Two of these arms form the frame that hinges a lift table's deck to its upper scissor stage. No ram pushes on this frame.

- Datum: the crossing pin. The deck hinge lies 550 mm to one side and the stage joint 550 mm to the other, on one line.
- Deck hinge: a block 30 mm wide and 45 mm long, ending 23 mm past its pin. An M12 bolt clamps the arm on a 32.9 mm sleeve in the block. The arm swings from 5.9 to 50.6 degrees; the deck's pad is 28 mm from the pin.
- Crossing and stage joint: welded bosses, 45 mm in diameter.
- Keeper bolts: 16 mm threaded bosses, 37 mm from each of these two pins, on the stretch between them.
- A 20 mm tie tube joins both arms 445 mm toward the stage joint.
- Load: 2.7 kN down at each deck hinge, 100,000 times.
- A 5 mm cable must run protected along one arm.
- 1000 a year.

With no ram on it, this arm only carries the deck. Bending is greatest at the crossing with the table down, when the hinge is 547 mm away level. I used 80 x 40 x 4 mm S355 tube. Even with the 45 mm hole counted as empty, it works at 2.7 kN x 547 mm / 15,200 mm³ = 97 N/mm², so a thicker, heavier wall isn't needed.

The tube is sawn to length, and its ends and holes are milled. At the deck hinge a 33 mm wide fork takes the sleeve. The hinge block's corners swing on a 32 mm radius, so the fork reaches 36 mm past the pin. The arm's nose is rounded to 22 mm, which keeps the arm at least 5 mm off the deck's pad.

Holes for the pin and keeper bosses go through both walls, so each boss can be welded on two sides.

Both ends stay open, and the cable runs inside. Beside the crossing's boss it has 13 mm of room.

CAD program (OpenSCAD, mm):

```openscad
// Outer arm, drawn upside down: the deck lies below it. The origin is the crossing pin.
// The foot end, at -x, is the one at the deck hinge.

$fn = 96;

CLEAR = 12.2;  // M12 screw hole; a close fit
ARM_PITCH = 1100;
HALF = ARM_PITCH / 2;
ARM_H = 80;
ARM_W = 40;
ARM_R = 6;
ARM_WALL = 4;
// milled between the arm's walls, from the deck hinge's pin
FORK_W = 33;
FORK_DEPTH = 36;
FORK_TOP = 28;
FORK_R = 6;
ARM_SKEW = 1;  // between the pins' line and the tube
// foot end: radius, length of the cuts below and above
ARM_NOSE = 22;
ARM_TAPER = 80;
ARM_HEEL = 5;
// stage end
ARM_OVER = 30;
ARM_CHAMFER = 34;
BOSS_D = 45;
KEEPER_REACH = 37;
KEEPERS_AT = [KEEPER_REACH, HALF - KEEPER_REACH];
KEEPER_BOSS_D = 16;

PIN_HOLES = [[-HALF, CLEAR], [0, BOSS_D], [HALF, BOSS_D]];  // along the pins' line, diameter
KEEPER_HOLES = [for (at = KEEPERS_AT) [at, KEEPER_BOSS_D]];

module rounded_rectangle(w, h, r) {
    offset(r) square([w - 2 * r, h - 2 * r], center = true);
}

// A place on the pins' line, which rises toward +x.
module swung(along) {
    rotate(ARM_SKEW) translate([along, 0]) children();
}

// A round nose at the foot end; at the stage end, the corner further from the pin is cut off.
module arm_outline() {
    end = HALF + ARM_OVER;
    top = ARM_H / 2;
    hull() {
        swung(-HALF) circle(ARM_NOSE);
        polygon([
            [ARM_TAPER - HALF, -top],
            [end - ARM_CHAMFER, -top],
            [end, ARM_CHAMFER - top],
            [end, top],
            [ARM_HEEL - HALF, top]
        ]);
    }
}

module tube() {
    rotate([90, 0, 90])
        linear_extrude(2 * (HALF + ARM_OVER), center = true)
            difference() {
                rounded_rectangle(ARM_W, ARM_H, ARM_R);
                rounded_rectangle(ARM_W - 2 * ARM_WALL, ARM_H - 2 * ARM_WALL, ARM_R - ARM_WALL);
            }
}

module fork() {
    translate([FORK_DEPTH - HALF - ARM_H, 0, FORK_TOP - ARM_H / 2])
        rotate([90, 0, 90])
            linear_extrude(ARM_H)
                rounded_rectangle(FORK_W, ARM_H, FORK_R);
}

difference() {
    intersection() {
        tube();
        rotate([90, 0, 0])
            linear_extrude(2 * ARM_W, center = true)
                difference() {
                    arm_outline();
                    for (hole = concat(PIN_HOLES, KEEPER_HOLES))
                        swung(hole[0]) circle(d = hole[1]);
                }
    }
    fork();
}
```
